The tool of a micromanipulator tilts from level to straight down at the front of a slide module. Design the block that carries its pivot.

Origin: centre of the module's end face, 42 mm square, x forward. The face has an M5 thread in the middle for an M5 x 16 cap screw, and 3 mm dowels at y = ±13, standing out 4 mm. The screw must stay reachable with the tool fitted. The tool's arm is 6.44 mm thick. Round its pivot it reaches 13 mm, with a flat heel behind that should stop it at 0 degrees and a flat flank that should stop it at 90. In front the arm spreads into a plate over y = ±20, from 19 mm below the pivot to 36 mm above, whose back must swing past the block 22 mm from the pivot. A 0.46 mm friction washer, 24 mm across, lies on the arm's +y side. The pivot is a pressed pin, 3 x 14, that must come out again. An M4 thumb screw from -y presses on the arm 10 mm above the pivot. Disc springs push the arm sideways with 130 N, and a knock adds 50 N. Make 300 a year, light, for a lab.

The central screw decides the layout. I set the fork to one side, with its slot from y = -15 to -8. The screw's counterbore, 9 mm wide, then stays open to the front, and its head seats 7 mm from the module. The tool's plate covers it while the tool is level; tilted straight down, the tool leaves the way free for a key.

Arm and washer fill 6.9 of the slot's 7 mm. The pivot stands at x = 18 and the slot's floor 13.05 mm behind it, so the flat heel meets the floor at 0 degrees and the flank at 90. No separate stops are needed. The near cheek is 6 mm thick, for six millimetres of M4 thread. The pin is pressed in from that side and ends at y = -4.7, just short of the counterbore. A 2.5 mm hole from the other side lets a punch drive it out.

The block is 31.5 mm long, rounded at the front with a 9 mm radius so that the tool's plate clears it by 0.18 mm, milled from 6061 and anodised. Two pockets, 18 mm deep, lighten it from the back. The slot's mouth is bevelled to lead the arm in.

The part in CadQuery (millimetres):

```python
"""Nose block. In the module's frame, from the module's end."""

import cadquery as cq

CLEAR = {2: 2.4, 2.5: 2.7, 3: 3.4, 4: 4.5, 5: 5.5}  # clearance holes
COUNTERBORE = {2: 4.2, 2.5: 5, 3: 6, 5: 9}  # for ISO 4762 heads
LEAD_IN = 0.3
PRESS, SLIP = 0.02, 0.02  # a dowel's seat is reamed so much under its size, its mate so much over
SIDE = 42
CORNER = 4
HALF = SIDE / 2
DOWEL = 3
DOWEL_Y = 13
DOWEL_SOCKET = 5.5
END_GRIP = 7
NOSE_LONG, NOSE_ROUND, PIVOT_X, PIVOT, NOSE_SLOT, NOSE_SCREW_Z = 31.5, 9, 18, 3, (-15, -8), 10
PIVOT_DEEP = 18
KNOCK_OUT = 2.5
FORK_Y, FORK_MOUTH = sum(NOSE_SLOT) / 2, 4  # the fork's middle, and half its width at the lead-in
NOSE_POCKETS, NOSE_POCKET_DEEP = [(-5, 17, 6.5, 17, 4.2), (-5, 17, -17, -6.5, 4.2)], 18
ARM_HALF = 13
SLOT_FLOOR = PIVOT_X - ARM_HALF - 0.05  # the arm's heel meets it at 0 degrees, its flank at 90
NOSE_SCREW = (9.5, 4, 4, 10)

nose = (
    cq.Workplane("XY")
    .box(NOSE_LONG, SIDE, SIDE, centered=(False, True, True))
    .edges(">X and |Y")
    .fillet(NOSE_ROUND)
    .faces("|Y")
    .edges("not <X")
    .fillet(CORNER)
)

slot = (
    cq.Workplane("XY")
    .center((SLOT_FLOOR + SIDE) / 2, FORK_Y)
    .rect(SIDE - SLOT_FLOOR, NOSE_SLOT[1] - NOSE_SLOT[0])
    .extrude(SIDE, both=True)
)
lead_in = (
    cq.Workplane("XY")
    .polyline([(NOSE_LONG - FORK_MOUTH, FORK_Y), (NOSE_LONG, FORK_Y - FORK_MOUTH), (NOSE_LONG, FORK_Y + FORK_MOUTH)])
    .close()
    .extrude(SIDE, both=True)
)
nose = nose.cut(slot).cut(lead_in)

for u0, u1, v0, v1, r in NOSE_POCKETS:
    pocket = (
        cq.Workplane("YZ")
        .center((u0 + u1) / 2, (v0 + v1) / 2)
        .rect(u1 - u0, v1 - v0)
        .extrude(NOSE_POCKET_DEEP)
        .edges("|X")
        .fillet(r)
    )
    nose = nose.cut(pocket)

nose = (
    nose.copyWorkplane(cq.Workplane("YZ", origin=(NOSE_LONG, 0, 0)))
    .pushPoints([(0, 0)])
    .cboreHole(CLEAR[5], COUNTERBORE[5], NOSE_LONG - END_GRIP, NOSE_LONG)
    .copyWorkplane(cq.Workplane("ZY"))
    .pushPoints([(0, DOWEL_Y), (0, -DOWEL_Y)])
    .cskHole(DOWEL + SLIP, DOWEL + SLIP + 2 * LEAD_IN, 90, DOWEL_SOCKET)
    .copyWorkplane(cq.Workplane("XZ", origin=(PIVOT_X, -HALF, 0)))
    .pushPoints([(0, 0)])
    .hole(PIVOT - PRESS, PIVOT_DEEP)
    .copyWorkplane(cq.Workplane("ZX", origin=(PIVOT_X, HALF, 0)))
    .pushPoints([(0, 0)])
    .hole(KNOCK_OUT, HALF)
    .copyWorkplane(cq.Workplane("XZ", origin=(PIVOT_X, -HALF, NOSE_SCREW_Z)))
    .pushPoints([(0, 0)])
    .hole(NOSE_SCREW[2], HALF + NOSE_SLOT[0])
)

result = nose
```
